- One of two rocking levers that latch a round pallet in a robot's fork; the same part serves both sides, turned over.
- Datum: pivot at (0, 0), jaw closed. A bronze bush, 12 mm outside, is pressed in there.
- Drive pin: 5 mm, at (42, -59.5), moving 6 mm toward -x to open. Up to 287 N if the other jaw is free.
- Pallet: centre (-75, -73.5), groove 139 across. Its notch is 3.5 deep, from x = -77.4 to -83.9. The jaw should press the pallet toward +x and find the notch with the pallet turned 1 degree.
- Fork: slot 5 high, shared with a 1 mm strip. The nose reaches the pallet through a window from x = -84 to -50.
- A fixed 4 mm pin at (15, -19.5) limits swing when the drive is out.
- Chips, coolant, two million strokes. 400 a year.

A flat lever fits the slot, so the blank is laser-cut from 420 stainless. Nose and drive fork are then milled, and the jaw is hardened and ground. At 3.8 mm thick it leaves 0.2 mm of play beside the strip.

The tooth is narrow at its tip, with a slanted lead, so it drops into a notch that is slightly off. Its flank toward the pivot leans 10 degrees. As the jaw closes, the flank pushes the notch's wall toward +x and seats the pallet. The heel behind it stays clear.

The tail ends in an open fork, 5.06 mm wide for the 5 mm pin. The pin travels straight while the jaw swings, so it must be able to slide. Each prong is 4 mm wide. With 287 N acting 5 mm from its root it sees about 145 MPa, modest for hardened steel.

An oblong hole round the fixed pin leaves 0.4 mm of play, so that pin stays out of normal strokes.

The part in CadQuery (millimetres):

```python
"""Jaw."""

from math import asin, atan2, cos, degrees, hypot, radians, sin, tan
import cadquery as cq

JAW_STROKE = 6
PALLET_X = -169
PIVOT = (75, 73.5)
STOP_PIN = (90, 54)  # keeps the jaw in while the drive is out; otherwise the drive ends both strokes
PIN_D = 4
JAW_T = 3.8
JAW_BUSH_D = 12
STOP_PLAY = 0.4
DRIVE_X = -52
DRIVE_Y = 14
DRIVE_D = 5
DRIVE_PLAY = 0.06
TAIL_X, TAIL_Y = DRIVE_X - PALLET_X - PIVOT[0], DRIVE_Y - PIVOT[1]
PRONG, PRONG_TIP, PRONG_ROOT = 6.5, TAIL_Y - 3.5, TAIL_Y + 5
TOOTH_X, TOOTH_Y, TOOTH_ROOT, TOOTH_LEAN, TOOTH_LEAD, TOOTH_LAND = -76.5, -7.4, -3, 10, (1.9, 1.6), 0.8
TOOTH_KNEE = (TOOTH_X - (TOOTH_ROOT - TOOTH_Y - TOOTH_LEAD[1]) * tan(radians(TOOTH_LEAN)), TOOTH_Y + TOOTH_LEAD[1])
TOOTH_TIP = TOOTH_KNEE[0] - TOOTH_LEAD[0]
JAW_OUTLINE = [(-81.5, 5, 1.5), (-81.5, TOOTH_KNEE[1], 1), (TOOTH_TIP - TOOTH_LAND, TOOTH_Y, 0.8), (TOOTH_TIP, TOOTH_Y, 0.8), (*TOOTH_KNEE, 0.8),
               (TOOTH_X, TOOTH_ROOT, 1.6), (-58, -5.8, 1), (-55, 1.5, 3),
               (-8, -12.5, 30), (6, -21.5, 30), (TAIL_X - PRONG, -55.5, 6), (TAIL_X - PRONG, PRONG_TIP, 1),
               (TAIL_X + PRONG, PRONG_TIP, 1), (TAIL_X + PRONG, -49.5, 10), (11, 11.5, 12), (-70, 11.5, 5)]
JAW_SWING = asin(TAIL_X / hypot(TAIL_X - JAW_STROKE, TAIL_Y)) - atan2(TAIL_X - JAW_STROKE, -TAIL_Y)
STOP_AT = (STOP_PIN[0] - PIVOT[0], STOP_PIN[1] - PIVOT[1])
STOP_END = (STOP_AT[0] * cos(JAW_SWING) - STOP_AT[1] * sin(JAW_SWING),
            STOP_AT[0] * sin(JAW_SWING) + STOP_AT[1] * cos(JAW_SWING))
STOP_SLOT = ((STOP_AT[0] + STOP_END[0]) / 2, (STOP_AT[1] + STOP_END[1]) / 2)  # the pin's travel in the jaw


def rounded(corners):
    """A sketch through corners (x, y, radius)."""
    sketch = cq.Sketch().polygon([c[:2] for c in corners + corners[:1]])
    for x, y, radius in corners:
        if radius:
            sketch = sketch.vertices(cq.selectors.NearestToPointSelector((x, y, 0))).fillet(radius).reset()
    return sketch


def jaw_plan():
    dx, dy = STOP_END[0] - STOP_AT[0], STOP_END[1] - STOP_AT[1]
    return (
        rounded(JAW_OUTLINE)
        .push([(TAIL_X, PRONG_ROOT - 6)])
        .slot(12, DRIVE_D + DRIVE_PLAY, angle=90, mode="s")
        .reset()
        .push([STOP_SLOT])
        .slot(hypot(dx, dy), PIN_D + 2 * STOP_PLAY, angle=degrees(atan2(dy, dx)), mode="s")
        .reset()
    )


result = (
    cq.Workplane("XY")
    .placeSketch(jaw_plan())
    .extrude(JAW_T)
    .faces(">Z")
    .workplane(origin=(0, 0, 0))
    .hole(JAW_BUSH_D)
)
```
